A pool robot of 21 kg runs on two endless tracks, over tiles, liner and coved corners and up the walls. Distances across are from the robot's middle plane, in mm.

- Wheels: two, 270 apart, axles 90 above the floor.
- Each wheel has 60 teeth, 3.2 thick, from a radius of 66.3 to 70, between 132 and 144. Then comes a groove down to 66.3, as far as 151, and a drum of radius 70 out to 190.
- Inside the loop, a fixed tray lies 66 below the axles.
- The robot's body reaches out to 129; the track may reach 230.
- Pull: up to 56 N, without slipping when wet or slack.
- It goes on by hand, without a tensioner.
- Chlorine, salt, sun; 3,000 a year.

EPDM withstands chlorine and sun. I compression mould the track as a closed loop, as a splice would be its weak point.

The band is 57 mm wide and about 4 mm thick. Round both wheels its middle line measures 992 mm. Divided by the wheels' pitch of 7.54 mm, that gives 131.6, so there are 132 inner teeth. I mould the loop about 1% short, so it stretches on and stays snug without a tensioner.

The teeth start at 138 and share 6 mm of width with the wheel's. They end in a guide rib, 5 mm wide and 2.5 mm high, that runs in the 7 mm groove and keeps the track on in turns. On the lower run, rib and teeth pass at least 1.2 mm under the tray.

Outside are 48 lugs, 16 mm high, which fill the height down to the floor. They thin from 6.5 to 2.5 mm and reach 14 mm beyond the band, to 209.

The model, in CadQuery:

```python
"""Track, lying on its side: z is the distance out from the robot's middle plane, as in the names that end in _Y; x and y start midway between the axles."""

import math
import cadquery as cq

WHEELBASE = 270
WHEEL_R = 70
BAND, TRACK_STRETCH, TRACK_CENTRES = 4, 0.3, WHEELBASE - 4  # moulded 1% short, so that it lies snug
TRACK_IN_Y, TRACK_OUT_Y, LUG_END_Y = 138, 195, 209
GUIDE_Y, GUIDE_W, GUIDE_H = 147.5, 5, 2.8
TRACK_TEETH, TOOTH_ROOT, TOOTH_TIP = 132, 3.2, 2.2  # inboard of the guide rib, 30 in mesh with each wheel: they drive even a slack track
LUGS, LUG_H, LUG_ROOT, LUG_TIP = 48, 16, 6.5, 2.5


def loop_places(count):
    """Even places on the band's middle line; y points outward."""
    r, half = WHEEL_R + BAND / 2, TRACK_CENTRES / 2
    pitch = 2 * (TRACK_CENTRES + math.pi * r) / count
    places = []
    for k in range(count // 2):
        s = (k + 0.5) * pitch
        turn = min(max(s - half, 0) / r, math.pi)
        x = min(s, half) + r * math.sin(turn) - max(s - half - math.pi * r, 0)
        place = cq.Location((x, -r * math.cos(turn), 0), (0, 0, 1), math.degrees(turn) + 180)
        for side in (0, 180):
            places.append(cq.Location((0, 0, 0), (0, 0, 1), side) * place)
    return places


def loop_sketch(z, outer_r, inner_r):
    return (
        cq.Workplane("XY", origin=(0, 0, z))
        .slot2D(TRACK_CENTRES + 2 * outer_r, 2 * outer_r)
        .slot2D(TRACK_CENTRES + 2 * inner_r, 2 * inner_r)
    )


def make_track():
    tip, root, crest = BAND / 2 + LUG_H, 0.6 - BAND / 2, 0.2 - BAND / 2 - GUIDE_H

    sections = [
        cq.Wire.makePolygon(
            [(-foot / 2, root, y), (foot / 2, root, y), (top / 2, height, y), (-top / 2, height, y)],
            close=True,
        )
        for y, foot, top, height in (
            (TRACK_IN_Y + 0.5, LUG_ROOT, LUG_ROOT - 1, 4),
            (TRACK_IN_Y + 5, LUG_ROOT, LUG_TIP, tip),
            (TRACK_OUT_Y, LUG_ROOT, LUG_TIP, tip),
            (LUG_END_Y, 1.8, 1.2, tip),
        )
    ]
    lug = cq.Solid.makeLoft(sections, True)

    tooth = (
        cq.Workplane("XY", origin=(0, 0, TRACK_IN_Y))
        .polyline([(-TOOTH_ROOT / 2, root), (-TOOTH_TIP / 2, crest), (TOOTH_TIP / 2, crest), (TOOTH_ROOT / 2, root)])
        .close()
        .extrude(GUIDE_Y - TRACK_IN_Y)
        .val()
    )

    band = loop_sketch(TRACK_IN_Y, WHEEL_R + BAND, WHEEL_R - TRACK_STRETCH).extrude(TRACK_OUT_Y - TRACK_IN_Y)
    guide = loop_sketch(GUIDE_Y, WHEEL_R, WHEEL_R - GUIDE_H).extrude(GUIDE_W / 2, both=True)
    teeth = cq.Workplane("XY").pushPoints(loop_places(TRACK_TEETH)).eachpoint(lambda place: tooth.moved(place))
    lugs = cq.Workplane("XY").pushPoints(loop_places(LUGS)).eachpoint(lambda place: lug.moved(place))
    return band.union(guide).union(teeth).union(lugs)


result = make_track()
```
